Two of these parts together close a round opening in a robot's arm, through which a cable harness passes. The harness is already in place, with plugs too large for any close-fitting hole. The opening is 240 mm across, in a flat rim about 281 mm in outside diameter, with six M6 threads evenly spaced on a 260 mm circle. A bought split gland grips the harness at the centre; its bore is 32 mm, and its flange takes two M5 screws, 30 mm to each side of the centre, on the line through two opposite M6 threads. The cables tug lightly as the arm swings. Each arm has two such openings, so 1,500 arms a year need 6,000 parts.

The harness can't be threaded through, so the plate is divided on a diameter and both halves are alike: one part turned by 180° makes the other. The dividing line runs midway between two M6 screws, which leaves each half three screws at −60°, 0° and 60°.

It is S235, laser cut and painted. The 5 mm thickness gives the gland's M5 screw one diameter of thread in the plate itself, so no nut is needed behind it.

The outer radius is 139 mm, just inside the arm's rim. At the centre a half-round notch of 20 mm radius leaves 4 mm round the gland's bore, so the cables touch the gland and not a cut edge. Each half stops 0.2 mm short of the middle, so paint and cutting tolerance don't keep the screws from lining up. The gland bridges this slit at the centre; further out it stays open, so the joint isn't sealed.

The part in CadQuery (millimetres):

```python
"""Arm cap."""

from math import cos, radians, sin
import cadquery as cq

TAPPED_SHEET = 5  # a diameter of thread for M4 and M5
GLAND_PITCH = 60
SPLIT = 0.2
GLAND_HOLE = 40
CAP_CIRCLE = 260
RADIUS = 139


def half_plate(radius):
    """One half of a round plate."""
    bend = radius - SPLIT
    x, y = SPLIT + bend * cos(radians(45)), SPLIT + bend * sin(radians(45))
    return (
        cq.Workplane("XY")
        .moveTo(SPLIT, -radius)
        .threePointArc((x, -y), (radius, -SPLIT))
        .lineTo(radius, SPLIT)
        .threePointArc((x, y), (SPLIT, radius))
        .close()
        .extrude(TAPPED_SHEET)
    )


result = (
    half_plate(RADIUS)
    .cut(half_plate(GLAND_HOLE / 2))
    .faces(">Z")
    .workplane(origin=(0, 0, 0))
    .polarArray(CAP_CIRCLE / 2, -60, 120, 3)
    .hole(6.6)
    .faces(">Z")
    .workplane(origin=(0, 0, 0))
    .pushPoints([(GLAND_PITCH / 2, 0)])
    .hole(5)
)
```
